Unfiltered water must not escape over the top of a pool robot's filter basket. Design the seal between the basket's rim and the plate under the lid.

Datum: the basket's flat top, and its outline of 204 x 152 mm with 5 mm corners.
- An upstand runs all round, from 1 to 3 mm outside the outline, 3 mm high.
- The flat top reaches from 3 mm inside the outline to 6 mm outside it.
- The lid's plate stands 5.5 mm above the top when shut and covers 6.5 mm beyond the outline. The lid hinges at the rear, so the plate comes down there first.
- Springs push the basket up against the plate with about 28 N in all. The pressure is higher inside the basket than round it, and can push it down again by 0.4 mm, on to fixed posts.

The seal stays on the basket when that is lifted out and hosed down, and comes off for replacement without tools. Pressure across it is up to 0.03 bar. Number needed: 60,000 a year.

With only 28 N spread over some 700 mm of rim, a solid gasket would hardly be squeezed. A thin lip that folds needs far less force, so the seal is a soft TPE ring with a lip, injection moulded in one piece.

The lip is 1.2 mm thick at its foot, thinner at the tip, and stands 6.2 mm high. The plate at 5.5 mm folds it by 0.7 mm, which also takes up some unevenness between lid and basket. A clogged filter takes away more than half of that: 0.03 bar on the basket's floor, some 250 cm² without the inlet, is 75 N, which overcomes the springs and sets the basket down on its posts, 0.4 mm lower. The lip is then folded by only 0.3 mm, so lid and basket must match within that all round, or unfiltered water gets past. Two mouldings some 200 mm long can't be relied on for that, so the seal as drawn misses its first need when the filter clogs. The lip must stand 0.5 mm higher, at 6.7 mm (1.2 instead of 0.7 in the program's line for the lip). The plate then folds it by 1.2 mm, and still by 0.8 mm when the basket is down on its posts.

Outside the lip is a body 4.6 mm high. It normally stays 0.9 mm clear of the plate; if the basket rises further, the body stops it before the lip is crushed.

Underneath, a groove 1.8 mm wide and 3 mm deep goes over the 2 mm upstand. The 0.2 mm of grip keeps the ring on when the basket is hosed, and it still pulls off by hand. A foot 1.2 mm thick joins body and lip across the basket's wall.

The model, in CadQuery:

```python
"""Basket seal. z = 0 is the basket's flat top; y points forward, and the middle of the outline is at y = -19."""

import cadquery as cq

WALL = 3
DRAFT = 0.6
BASKET_Y = -19
BASKET_W = 204
BASKET_L = 152
BASKET_R = 5
BASKET_Z = (38.5, 197.5)
COVER_PLATE_Z = 203


def prism(height, draft=DRAFT, inset=0):
    """The basket's outline, moved inward by inset and raised from z = 0, narrowing by draft."""
    return (
        cq.Workplane("XY", origin=(0, BASKET_Y, 0))
        .rect(BASKET_W - 2 * BASKET_R, BASKET_L - 2 * BASKET_R)
        .offset2D(BASKET_R - inset)
        .extrude(height, taper=draft)
    )


def rim(height, outer, inner, draft=DRAFT):
    """A wall round the outline, between two insets, that thins as it rises."""
    return prism(height, draft, outer).cut(prism(height, -draft, inner))


seal = rim(4.6, -5, 0.2, 2).union(rim(1.2, -1, 2, 0))
seal = seal.union(rim(COVER_PLATE_Z - BASKET_Z[1] + 0.7, 1, 2.2, 1.5))  # lip, which the cover folds over
seal = seal.cut(rim(WALL, -2.9, -1.1))

result = seal
```
